A remote-control mower has a welded tube frame. This part closes the frame at the front and carries the bumper. Distances are from its middle.

- At each end it joins a frame tube, 30 x 30 x 2 mm, S235. The centre lines meet at ±157 mm, and each tube runs back and outward at 40° to this part's line, to a side rail at ±251 mm.
- The bumper stands on two feet in front, centred at ±101 mm. Each is held by two M8 class 8.8 bolts, 25 mm to either side of the foot's middle, at mid height.
- Those bolts are tightened fully and must stay tight.
- Running into a post puts 3 kN on the bumper. Its straight front reaches ±266 mm, past the feet, so at worst one foot is pushed with 5.45 kN and the other pulled forward with 2.45 kN.
- It works outdoors in mud and rain.
- 400 a year.

The bar only has to join two tubes and take four bolts, so I use the same 30 x 30 x 2 mm S235 tube, sawn and welded. Each joint turns 40°, so a 20° mitre on both tubes gives cut faces that match.

An M8 bolt at full torque would squeeze a hollow tube flat. Each bolt therefore gets a steel sleeve inside. The rear wall has a 9 mm hole. The front wall has one of 16.5 mm, through which a 16 mm sleeve drops in until it stands on the inside of the rear wall. The bolt then clamps wall, sleeve and foot, and the tube stays square.

Those holes weaken the walls that bend most. The worst post stands at the end of the bumper's straight front. The bar's ends are no firm supports, as the frame tubes lead the push outward to the side rails. The near rail then carries 3,000 × (266 + 251) / 502 = 3,090 N, and if the rails can turn and spread, the moment at the near foot reaches 3,090 × 150 = 463 N m. At the holes that gives about 446 MPa, far over the yield stress of 235 MPa. Stiff rails take some of that off, but I can't count on it, so the bar as drawn is too weak. It needs a 30 x 4 mm flat of S235 welded along its top and another along its underside, from mitre to mitre. They bring the stress at the holes down to about 205 MPa.

The model, in FreeCAD:

```python
"""Nose bar."""

import math
import FreeCAD as App
import Part
from FreeCAD import Vector

SIDES = (-1, 1)  # left, right
CLEAR = {3: 3.4, 4: 4.5, 5: 5.5, 6: 6.6, 8: 9, 10: 11}  # clearance holes
TUBE, TUBE_WALL, TUBE_R = 30, 2, 4
RAIL_Y = 251
NOSE_X = -286
NOSE_ANGLE = 50
CORNER_X = -207
CORNER_L = (CORNER_X - NOSE_X) / math.cos(math.radians(NOSE_ANGLE))
NOSE_Y = RAIL_Y - CORNER_L * math.sin(math.radians(NOSE_ANGLE))
CRUSH_HOLE = 16.5
STUB_Y = 101
FOOT_BOLT = 25


def rounded_bar(start, length, width, height, r):
    """Solid bar along x with its long edges rounded."""
    box = Part.makeBox(length, width, height, Vector(start, -width / 2, -height / 2))
    return box.makeFillet(r, [e for e in box.Edges if e.BoundBox.XLength > length / 2])


def square_tube(start, end, mitres=(0, 0), width=TUBE, height=TUBE, r=TUBE_R):
    """Tube along x; a mitre moves its end by tan(mitre) x y."""
    a, b = (math.tan(math.radians(m)) * width for m in mitres)
    length = end - start + 2 * width
    outer = rounded_bar(start - width, length, width, height, r)
    inner = rounded_bar(start - width, length, width - 2 * TUBE_WALL, height - 2 * TUBE_WALL, r - TUBE_WALL)
    points = [(start - a, -width), (end - b, -width), (end + b, width), (start + a, width)]
    outline = Part.makePolygon([Vector(x, y, -height) for x, y in points + points[:1]])
    return outer.cut(inner).common(Part.Face(outline).extrude(Vector(0, 0, 2 * height)))


NOSE_BOLTS = [s * STUB_Y + e * FOOT_BOLT for s in SIDES for e in SIDES]
NOSE_MITRE = (90 - NOSE_ANGLE) / 2


def sleeved_holes(xs):
    """Across a tube along x: the bolt's head lies at +y, the sleeve goes in from -y."""
    return [
        Part.makeCylinder(d / 2, depth, Vector(x, -TUBE / 2, 0), Vector(0, 1, 0))
        for x in xs
        for d, depth in ((CLEAR[8], TUBE), (CRUSH_HOLE, TUBE / 2))
    ]


bar = square_tube(-NOSE_Y, NOSE_Y, (NOSE_MITRE, -NOSE_MITRE))
for hole in sleeved_holes(NOSE_BOLTS):
    bar = bar.cut(hole)

result = bar
Part.show(result)
```
